Fitters open this lid on a robot's shoulder to reach plugs and a drive belt, and shut it must keep out dust and water jets to IP65. It closes a 128 × 86 mm opening in a flat machined rim, about 157 × 115 mm, that slopes at 22°; its corners have radii of about 34.5 mm at the lower end and 22.5 mm at the upper. From the opening's centre, with x down the slope, the rim has M4 threads at x −56, −5 and 46 with y ±51, and at x ±72 with y 0, and a sponge ring in a groove inside the screws pushes up with about 0.7 N per mm when squeezed by its proper 1 mm. Motor leads at 220 V run beneath, so a metal lid must be earthed through its screws. 300 a year are needed.

The lid seats metal to metal on the rim, so the groove sets the sponge's squeeze and the fitter cannot overtighten it. All the lid has to do is stay flat between screws.

The longest gap between screws is 57 mm. Taking only the 14 mm strip over the rim as a beam, 3 mm aluminium bows by 5 × 0.7 × 57⁴ / (384 × 70,000 × 31.5) = 0.04 mm. That is small against the sponge's 1 mm.

- It is laser cut from 5052 sheet, which resists corrosion, and painted. On the outer face an 8 mm circle round each hole is masked and stays bare, so that the screw heads earth the lid. It needs no bends or machining.
- The outline is 156 × 114 mm, just inside the rim's edge. Its corners are rounded to 34 mm at one end and 22 mm at the other.
- Eight plain 4.5 mm holes take button-head screws, all outside the sponge, so the holes need no seals.

The model, in build123d:

```python
"""Hatch."""

import math
from build123d import *

LID_T = 3
LID_EDGE = 6
HATCH_L = 156
HATCH_W = 114
CLEAR = {2.5: 2.9, 3: 3.4, 4: 4.5, 5: 5.5, 6: 6.6, 8: 9, 10: 11}


def polar(r, angle):
    return r * math.cos(math.radians(angle)), r * math.sin(math.radians(angle))


def ring(d, count, start=0, centre=(0, 0)):
    """Points on a bolt circle."""
    return [(centre[0] + x, centre[1] + y) for x, y in (polar(d / 2, start + 360 * k / count) for k in range(count))]


def corners(w, h, centre=(0, 0)):
    return [(centre[0] + i * w / 2, centre[1] + j * h / 2) for i, j in ((-1, -1), (1, -1), (1, 1), (-1, 1))]


def wrapped(circles, inset=0):
    """The face inside a band laid anticlockwise round circles (x, y, r); a negative r is a hollow."""
    circles = [(Vector(x, y), r - inset) for x, y, r in circles]
    runs = []
    for (a, ra), (b, rb) in zip(circles, circles[1:] + circles[:1]):
        way = (b - a).normalized().rotate(Axis.Z, math.degrees(math.asin(max(-1, min(1, round((ra - rb) / (b - a).length, 12))))))
        out = Vector(way.Y, -way.X)
        runs.append((a + out * ra, b + out * rb, way))
    edges = []
    for (start, end, way), following in zip(runs, runs[1:] + runs[:1]):
        if (end - start).length > 1e-4:
            edges.append(Edge.make_line(start, end))
        edges.append(Edge.make_tangent_arc(end, way, following[0]))
    return Face(Wire(edges))


def rounded(points, inset=0):
    """The face inside an anticlockwise polygon (x, y, corner radius), moved in by inset."""
    circles = []
    for before, (x, y, r), after in zip(points[-1:] + points[:-1], points, points[1:] + points[:1]):
        here = Vector(x, y)
        a, b = (here - Vector(*before[:2])).normalized(), (Vector(*after[:2]) - here).normalized()
        r = max(r, inset + 2) if a.cross(b).Z > 0 else -r
        centre = here + Vector(-a.Y - b.Y, a.X + b.X) * (r / (1 + a.dot(b)))
        circles.append((centre.X, centre.Y, r))
    return wrapped(circles, inset)


def hatch_side(inset=0):
    return rounded([(x, y, 34 if x > 0 else 22) for x, y in corners(HATCH_L, HATCH_W)], inset)


HATCH_SCREWS = [*((x, y) for x in (-56, -5, 46) for _, y in ring(HATCH_W - 2 * LID_EDGE, 2, 90)), *ring(HATCH_L - 2 * LID_EDGE, 2)]
outline = hatch_side()
thickness = LID_T
holes = [(HATCH_SCREWS, CLEAR[4])]
windows = ()

with BuildPart(mode=Mode.PRIVATE) as sheet:
    with BuildSketch():
        add(outline)
        for window in windows:
            add(window, mode=Mode.SUBTRACT)
        for spots, d in holes:
            with Locations(*spots):
                Circle(d / 2, mode=Mode.SUBTRACT)
    extrude(amount=thickness)

result = sheet.part
```
